- Closes a window in a circuit board from behind, and carries lasers, detector and fibre arrays that stand in the window.
- Window: 5.7 mm along the module, 7.4 mm across, corner radius 0.5 mm. The board is 1.0 mm thick and 12.7 mm wide there.
- It is fixed to the board's back.
- On it stand four ceramic laser submounts, 1.0 x 0.8 mm, and a detector, 1.6 x 2.8 mm. Together they give off 0.82 W.
- The shell's roof is 1.4 mm behind the board's back. A soft thermal pad, 0.5 mm thick when free, must be squeezed 10 to 25% between roof and carrier.
- The optics are aligned at room temperature and must hold from 0 to 70 °C.
- Low cost matters at 100,000 a year.

Heat has to spread from small dies to the pad, and the optics need one common flat floor. A plain copper plate does both. Copper-tungsten would expand more like the ceramic submounts, but it costs more. Over a 1 mm submount and 50 K the difference is only about 0.0006 mm, so I accept copper and test the bonds by thermal cycling.

The plate is 1.0 mm thick, which leaves 0.4 mm for the pad, a 20% squeeze. At 7.3 x 9.2 mm it laps the board by 0.9 mm at each side, 1.0 mm at one end and 0.6 mm at the other, enough for a glue line all round.

It is blanked from strip with 1 mm corners, tumbled to take off the burr, and nickel plated. There are no steps or pockets, so flatness is the main thing to inspect.

The model, in OpenSCAD:

```openscad
// Optical carrier. A flat plate behind the board's window. Lasers and detector stand on it, reach through the window to just past the board's far face, and lose their heat through it.
// x counts from the module's port end, and the window runs from x = 40.8 to 46.5. z = 0 is the board's back and the floor for the optics; +z points to the shell's roof.

$fn = 96;

carrier_x = 39.8;
carrier_end = 47.1;
carrier_half = 4.6;
carrier_t = 1;
corner_r = 1;

module optical_carrier() {
    translate([(carrier_x + carrier_end) / 2, 0, 0])
        linear_extrude(carrier_t)
            offset(r = corner_r)
                offset(delta = -corner_r)
                    square([carrier_end - carrier_x, 2 * carrier_half], center = true);
}

optical_carrier();
```
